Two arched rear legs plug into the belly of a 9 kg drone from left and right. Design the piece inside the fuselage that receives both.

Datum: underside of the deck, on the centreline, midway along the legs. x sideways, y aft, z up.
- Deck: flat at z 0, out to x ±40.2; a screw comes down through it at x ±24.
- Belly's inner face at y 0: z -24.6 at x 0, -22.5 at x 26, -11.7 at x 40. It rises about 3 over 38 of length.
- Each leg ends in a level tang 32 × 12 with round ends, centred at z -13, reaching in to x 14.2, with an M3 thread at x 24.
- Cables run fore and aft within x ±9.5, z -5.5 to -19.
- Hard landing: 51 N up and 25 N aft on each foot, at x 125.5, y 15, z -172.
- Legs must be replaceable.
- Yearly need: 200.

The block fills the space between deck and belly, so that a landing goes into both by broad bonded faces. Its underside is curved in two directions and its sockets are blind, which favours PA12 printed from powder.

It is 38 mm long: the 32 mm tang plus 3 mm at each end. The sockets have 0.3 mm of play in all. A foot load of 51 N acts about 85 mm outside the socket's outer edge, so it levers the tang with 4.3 N m. The 25 N aft act 159 mm below the tang's middle, and the 51 N 15 mm behind it; together they twist the tang with 4.7 N m. The tight screw holds the tang up against the roof and clear of the floor, so it takes both: about 410 N, with 460 N on the roof some 10 mm aft of the screw. Round the tang's M3 insert, 4 mm across and 4 mm long, that is 8 MPa of shear, which PA12 bears. If the screw is slack, the tang bears at opposite corners of its 26 mm of socket: about 210 N down on the floor at the front, and 260 N up against the roof at the outer edge, aft. The 25 N also press on the end walls, with about 110 N aft at the outer edge and 80 N forward at the inner end. The roof is nearly 7 mm thick and lies under the deck.

The socket's floor ends at x 26, where it is still about 2 mm thick. Further out the belly curves up into the tang's space and no useful floor is left.

Between the sockets, a 22 × 17 window passes the cables and leaves 3 mm walls. A 3.4 mm hole over each tang takes the screw that holds the leg.

The part in build123d (millimetres):

```python
"""Rear leg block. x runs to the left, y aft from the nose, z up; the brief's datum lies at x 0, y 615, z 172."""

import math
from bisect import bisect
from functools import cache
from itertools import accumulate
from build123d import *

SPINE = 273
JOINT_ROW = (985, 27.5, 198, 264, 232, 2.5, 2.5)
HULL = (
    (-6, 3, 238, 246, 242, 2, 2), (-4, 11, 225, 259, 242, 2, 2), (0, 19, 212, 274, 241, 2.1, 2), (8, 26, 199, 291, 239, 2.3, 2),
    (22, 33, 187, 306, 235, 2.5, 2.1), (43, 38.5, 176, 311, 229, 2.8, 2.4), (62, 41, 170, 298, 224, 2.9, 2.7), (78, 42, 166, 286, 219, 2.9, 3),
    (100, 43.5, 160, 279, 214, 3, 3.3), (140, 44.5, 151, 276, 207, 3.3, 3.7), (195, 45, 143, SPINE, 202, 3.5, 4.2), (300, 45, 137, SPINE, 202, 3.5, 4.4),
    (400, 45, 137, SPINE, 202, 3.5, 4.4), (500, 45, 139, SPINE, 202, 3.5, 4.4), (600, 45, 145, SPINE, 202, 3.5, 4.5), (680, 45, 153, SPINE, 202, 3.5, 4.5),
    (765, 42, 166, 269, 213, 3.1, 3.6), (788, 40.5, 170, 273, 217, 3, 3.4), (806, 39.5, 172, 286, 219, 3.2, 3.2), (824, 38.5, 175, 292, 221, 3.3, 3.1),
    (842, 37.5, 177, 287, 222, 3.3, 3), (860, 36, 180, 273, 224, 3, 3), (885, 34.5, 183, 266, 226, 2.7, 2.8), JOINT_ROW, (992, 27, 199, 264, 232.5, 2.5, 2.5))
HULL_WALL = 1.2
SKIN_WALL = 1
DRAFT = 2
PLATE = 2
FRAME_X = 40.2
DECK_Z = 172
PACK_Y = (284, 592)
BAY_SCREWS = ((0, 24), (-24, -23), (24, -23))
TANG_TOP = 165
SOCKET_FLOOR_X = 26  # the floor of a rear leg's socket ends here, where it is still 2 thick
REAR_TANG = (32, 12)
REAR_LEG_Y = PACK_Y[1] - BAY_SCREWS[1][1]
CUT = Mode.SUBTRACT


def spot(place, *point):
    return tuple((place * Pos(*point)).position)


def cylinder(d, a, b):
    return Solid.make_cylinder(d / 2, (Vector(b) - Vector(a)).length, Plane(a, z_dir=Vector(b) - Vector(a)))


def cuboid(xs, ys, zs, r=0, along=Axis.Z):
    box = Solid.make_box(xs[1] - xs[0], ys[1] - ys[0], zs[1] - zs[0], Plane((xs[0], ys[0], zs[0])))
    return box.fillet(r, box.edges().filter_by(along)) if r else box


def bar(xs, ys, zs, r=0, along=Axis.Z, mode=Mode.ADD):
    add(cuboid(xs, ys, zs, r, along), mode=mode)


def holes(d, points, z0, z1):
    add([cylinder(d, (x, y, z0), (x, y, z1)) for x, y in points], mode=CUT)


def both(v):
    return (-v, v)


def polygon(points, plane=Plane.XY, r=0):
    face = Face(Wire.make_polygon([(*p, 0) for p in points]))
    return plane * (face.fillet_2d(r, face.vertices()) if r else face)


def prism(face, way):
    return Solid.extrude(face, Vector(way))


@cache
def even(rows, count):
    """Rows at even steps, on curves through the given ones that never overshoot them."""
    steps = [math.hypot(b[0] - a[0], max(abs(v - u) for u, v in zip(a[1:4], b[1:4]))) for a, b in zip(rows, rows[1:])]
    rates = [[(v - u) / h for u, v in zip(a, b)] for a, b, h in zip(rows, rows[1:], steps)]
    slopes = [rates[0], *([2 * p * q / (p + q) if p * q > 0 else 0 for p, q in zip(a, b)] for a, b in zip(rates, rates[1:])), rates[-1]]
    out = []
    for i in range(count):
        s, k = i * sum(steps) / (count - 1), 0
        while k < len(steps) - 1 and s > steps[k]:
            s, k = s - steps[k], k + 1
        t, h = s / steps[k], steps[k]
        out.append(tuple((1 + 2 * t) * (1 - t) ** 2 * a + t * (1 - t) ** 2 * h * p + t * t * (3 - 2 * t) * b + t * t * (t - 1) * h * q
                         for a, b, p, q in zip(rows[k], rows[k + 1], slopes[k], slopes[k + 1])))
    return tuple(out)


def between(table, x):
    """The row at x, straight between its neighbours."""
    k = min(max(bisect([r[0] for r in table], x), 1), len(table) - 1)
    a, b = table[k - 1], table[k]
    return tuple(u + (v - u) * (x - a[0]) / (b[0] - a[0]) for u, v in zip(a, b))


@cache
def inset(rows, wall):
    """Close rows of the surface that lies a wall further in."""
    fine, sides = even(rows, 600), []
    for i, way in ((1, 1), (2, -1), (3, 1)):
        slopes = [math.atan2(way * (b[i] - a[i]), b[0] - a[0]) for a, b in zip([fine[0], *fine], [*fine[1:], fine[-1]])]
        sides.append([(r[0] + wall * math.sin(s), r[i] - way * wall * math.cos(s)) for r, s in zip(fine, slopes)])
    return tuple((y, half, between(sides[1], y)[1], between(sides[2], y)[1], *r[4:]) for (y, half), r in zip(sides[0], fine))


def hull_points(row, count=20):
    """Points (x, z) of half a section from belly to spine. It leans toward the seam for draft."""
    _, half, z0, z1, mid, above, below = row
    fine = []
    for k in range(401):
        t = math.pi * (k / 400 - 0.5)
        high, power = (z1 - mid, above) if t > 0 else (mid - z0, below)
        x = half * math.cos(t) ** (2 / power) if 0 < k < 400 else 0
        fine.append(Vector(x, mid + math.copysign(abs(math.sin(t)) ** (2 / power), t) * (high - math.tan(math.radians(DRAFT)) * x)))
    run = [0, *accumulate((b - a).length for a, b in zip(fine, fine[1:]))]
    spots = [(bisect(run, s := run[-1] * k / count) - 1, s) for k in range(1, count)]
    return [fine[0], *(fine[i] + (fine[i + 1] - fine[i]) * ((s - run[i]) / (run[i + 1] - run[i])) for i, s in spots), fine[-1]]


def hull_edge(points, plane):
    lean, step = math.tan(math.radians(DRAFT)), (points[1] - points[0]).length
    return plane * Edge.make_spline(points, [Vector(way, lean) * step for way in (1, -1)], parameters=list(range(len(points))), scale=False)


def station(y):
    return Plane.XZ.offset(-y)


def hull_face(row, plane=Plane.XY, relief=0.0):
    """A whole section. relief draws its flat sides in, so that it bears at the four shoulders."""
    points = hull_points(row)
    ways = [Vector(1, 0), *((b - a).normalized() for a, b in zip(points, points[2:])), Vector(-1, 0)]
    points = [p + Vector(-w.Y, w.X) * relief * (w.X ** 2 - w.Y ** 2) ** 2 for p, w in zip(points, ways)]
    edge = hull_edge(points, Plane.XY)
    return plane * Face(Wire([edge, edge.mirror(Plane.YZ)]))


def former_face(rows, y0, y1, plane=Plane.XY, gap=0.07, relief=0.25):
    """The outline of a former that is bonded into the shells between two stations."""
    wall = HULL_WALL if rows is HULL else SKIN_WALL
    a, b = (between(inset(rows, wall + gap), y) for y in (y0, y1))
    return hull_face((y0, min(a[1], b[1]), max(a[2], b[2]), min(a[3], b[3]), *((u + v) / 2 for u, v in zip(a[4:], b[4:]))), plane, relief)


def span_plane(x, y=0, z=0):
    return Plane((x, y, z), x_dir=(0, 1, 0), z_dir=(1, 0, 0))


BAYS = [Pos(0, PACK_Y[0], DECK_Z + PLATE), Pos(0, PACK_Y[1], DECK_Z + PLATE) * Rot(0, 0, 180)]


def stadium(long, wide, plane):
    return polygon([(-long / 2, -wide / 2), (long / 2, -wide / 2), (long / 2, wide / 2), (-long / 2, wide / 2)], plane, wide / 2 - 0.2)


BAY_HOLES = [spot(bay, *p)[:2] for bay in BAYS for p in BAY_SCREWS]
LEG_HOLES = [BAY_HOLES[k] for k in (0, 4, 5)]


def rear_tang(x0, x1, play=0.0):
    return prism(stadium(REAR_TANG[0] + play, REAR_TANG[1] + play, span_plane(x0, REAR_LEG_Y, TANG_TOP - REAR_TANG[1] / 2)), (x1 - x0, 0, 0))


ends = [REAR_LEG_Y + d for d in both(REAR_TANG[0] / 2 + 3)]
with BuildPart() as block:
    loft([former_face(HULL, y, y, station(y)) for y in ends])
    bar(both(FRAME_X - 0.2), (ends[0] - 1, ends[1] + 1), (100, DECK_Z), mode=Mode.INTERSECT)
    for side in (1, -1):
        add(rear_tang(*sorted((side * 14, side * 50)), 0.3), mode=CUT)
        bar(sorted((side * SOCKET_FLOOR_X, side * 50)), [REAR_LEG_Y + d for d in both(REAR_TANG[0] / 2 + 0.15)], (100, TANG_TOP - REAR_TANG[1] / 2), mode=CUT)
    holes(3.4, LEG_HOLES[1:], 160, 175)
    bar(both(11), (ends[0] - 1, ends[1] + 1), (152, 169), 4, Axis.Y, CUT)

result = block.part
```
